A welding carriage is lifted by an eye bolt at the top of its tubular post. The tube needs an end that the bolt can hold in.

- Tube: mild steel, 25 mm outside, 2 mm wall, painted after joining.
- Eye bolt: M10 with 17 mm of thread, and a 5 mm lock nut between its collar and the tube's end.
- Inside the tube, a cross bar passes from 45 mm below the top.
- Load: the carriage weighs 11.4 kg; with a jerk of four times its weight, 450 N. The joint should not be weaker than the eye itself, rated at 230 kg.
- Nothing may rattle loose over years of hoisting.

Make 300 a year.

The plug is turned from S235, the same kind of steel as the tube, so it can be silver-brazed in. Brazing cannot shake loose, and the joint is hidden under the paint.

Its diameter is 20.85 mm in the 21 mm bore. That leaves 0.075 mm all round, a gap that draws the filler in. A 0.5 mm chamfer at each end helps it enter.

The M10 thread goes right through. After the lock nut, 12 mm of the bolt's thread is left to engage, 1.2 diameters. The plug is 20 mm long, so the bolt never reaches its end, and 25 mm stays free above the cross bar.

The brazed surface between the chamfers is π x 20.85 x 19 = 1,240 mm². Even at the eye's full 2,260 N the joint sees only 1.8 MPa.

The part in FreeCAD (millimetres):

```python
"""Post plug."""

import FreeCAD as App
import Part
from FreeCAD import Vector

LEAD_IN = 0.5
POST_D = 25
POST_WALL = 2
PLUG_L = 20

PLUG_D = POST_D - 2 * POST_WALL - 0.15

plug = Part.makeCylinder(PLUG_D / 2, PLUG_L)
rims = [e for e in plug.Edges if isinstance(e.Curve, Part.Circle)]
plug = plug.makeChamfer(LEAD_IN, rims)
plug = plug.cut(Part.makeCylinder(10 / 2, PLUG_L, Vector(0, 0, 0)))

result = plug
Part.show(result)
```
